The left part of a laser marking bench's work surface lies on 50 mm wide steel rails along its front, back and left edges; a second plate begins 527 mm from the left. The bench is 630 mm deep. From the front left corner, the rails have M6 threads at x 100 and 427, y 25 and 605. A monitor arm stands at the back and takes one M10 bolt from below at (115, 560). A spare place, empty now, is kept for the hanger of the lift's handwheel: two M8 cap screws from above, at (102, 95) and (102, 169), heads sunk, with 4 mm of travel from front to back to tension its belt. The beam works over a 254 mm square centred at (267, 334), and up to 1,000 N of work may rest here. 25 a year.

The surface must stay flat and must not char under the beam, so I take aluminium rather than board: 6061 plate, 12 mm thick, routed to 526.5 x 630 mm and anodised. That leaves a 0.5 mm gap at the seam.

The right edge has no rail, so I size the plate as a strip spanning the 530 mm between front and back rails. With 1,000 N at mid-span it sags 1,000 x 530³/(48 x 69,000 x 75,800) = 0.6 mm, at 10 MPa.

Four countersunk holes keep the screw heads flush with the surface, so work slides over them. The arm's bolt has an 11 mm clearance hole. Two counterbored slots, 74 mm apart, lie 102 mm from the left edge.

CAD program (build123d, mm):

```python
"""Left top."""

from functools import cache
from build123d import *

UP = (0, 0, 1)
DOWN = (0, 0, -1)
BOTH = (-1, 1)
CUT = Mode.SUBTRACT
HERE = Location()
CAP = "ISO4762"
SUNK = "ISO10642"
CLEARANCE = {3: 3.4, 4: 4.5, 5: 5.5, 6: 6.6, 8: 9, 10: 11}
COUNTERBORE = {3: 6.5, 4: 7.5, 5: 9.5, 6: 11, 8: 14.5}
SUNK_HEAD = 2.24


def facing(point, way):
    return Location(Plane(origin=point, z_dir=way))


class Screws:
    """Like screws: heads at points, facing one way or several, repeated in each frame."""

    def __init__(self, kind, d, length, points, way, frames=(HERE,)):
        self.kind, self.d, self.length = kind, d, length
        ways = way if isinstance(way, list) else [way] * len(points)
        self.spots = [facing(p, w) for p, w in zip(points, ways)]
        self.places = [frame * spot for frame in frames for spot in self.spots]


BENCH_L, BENCH_D, BENCH_H = 1560, 630, 945
TUBE = 50
TOP_T, TOP_SEAM, SEAM_GAP = 12, 527, 0.5
FRAME_H = BENCH_H - TOP_T
LEG_Y = (TUBE / 2, BENCH_D - TUBE / 2)
TOP_SCREWS = Screws(SUNK, 6, 25, [(BENCH_L / 2 + s * x, y, BENCH_H) for x in (153, 353, 680) for s in BOTH for y in LEG_Y], UP)
CRANK_Y = 132
HANGER_PITCH = 74
HANGER_SLIDE = 4
SPARE_HANGER_X = 102
ARM = Pos(115, 585, BENCH_H)
ARM_BOLTS = Screws(CAP, 10, 25, [(0, -25, -TOP_T)], DOWN, [ARM])


def block(xs, ys, zs, mode=Mode.ADD):
    with Locations((min(xs), min(ys), min(zs))):
        return Box(abs(xs[1] - xs[0]), abs(ys[1] - ys[0]), abs(zs[1] - zs[0]), align=Align.MIN, mode=mode)


def outline(points, plane=Plane.XY):
    return plane * Face(Wire.make_polygon(points))


def revolved(profile):
    """The solid that a closed profile of (diameter, z) sweeps about Z."""
    return Solid.revolve(outline([(d / 2, z) for d, z in profile], Plane.XZ), 360, Axis.Z)


def drill(screws, origin, profile):
    with Locations(*[origin.inverse() * spot for spot in screws.spots]):
        add(revolved(profile), mode=CUT)


def passages(screws, origin=HERE, sink=0, depth=None):
    """Clearance holes, countersunk for countersunk heads, counterbored where the head lies sink below the face."""
    d, depth = CLEARANCE[screws.d], depth or screws.length
    if screws.kind == SUNK:
        head = SUNK_HEAD * screws.d
        mouth = [(0, 0), (head, 0), (d, (d - head) / 2)]
    elif sink:
        mouth = [(0, sink), (COUNTERBORE[screws.d], sink), (COUNTERBORE[screws.d], 0), (d, 0)]
    else:
        mouth = [(0, 0), (d, 0)]
    drill(screws, origin, [*mouth, (d, -depth), (0, -depth)])


def hanger_slots(x):
    """Counterbored slots for the handwheel's hanger, which slides in them to tension the belt."""
    for width, depth in ((COUNTERBORE[8], 8), (CLEARANCE[8], TOP_T)):
        with BuildSketch(Plane.XY.offset(TOP_T), mode=Mode.PRIVATE) as slots:
            with Locations(*[(x, CRANK_Y + s * HANGER_PITCH / 2) for s in BOTH]):
                SlotCenterToCenter(HANGER_SLIDE, width, rotation=90)
        extrude(slots.sketch, amount=-depth, mode=CUT)


@cache
def make_left_top():
    origin = Pos(0, 0, FRAME_H)
    with BuildPart() as top:
        block((0, TOP_SEAM - SEAM_GAP), (0, BENCH_D), (0, TOP_T))
        passages(TOP_SCREWS, origin)
        passages(ARM_BOLTS, ARM.inverse() * origin)
        hanger_slots(SPARE_HANGER_X)
    return top.part


result = make_left_top()
```
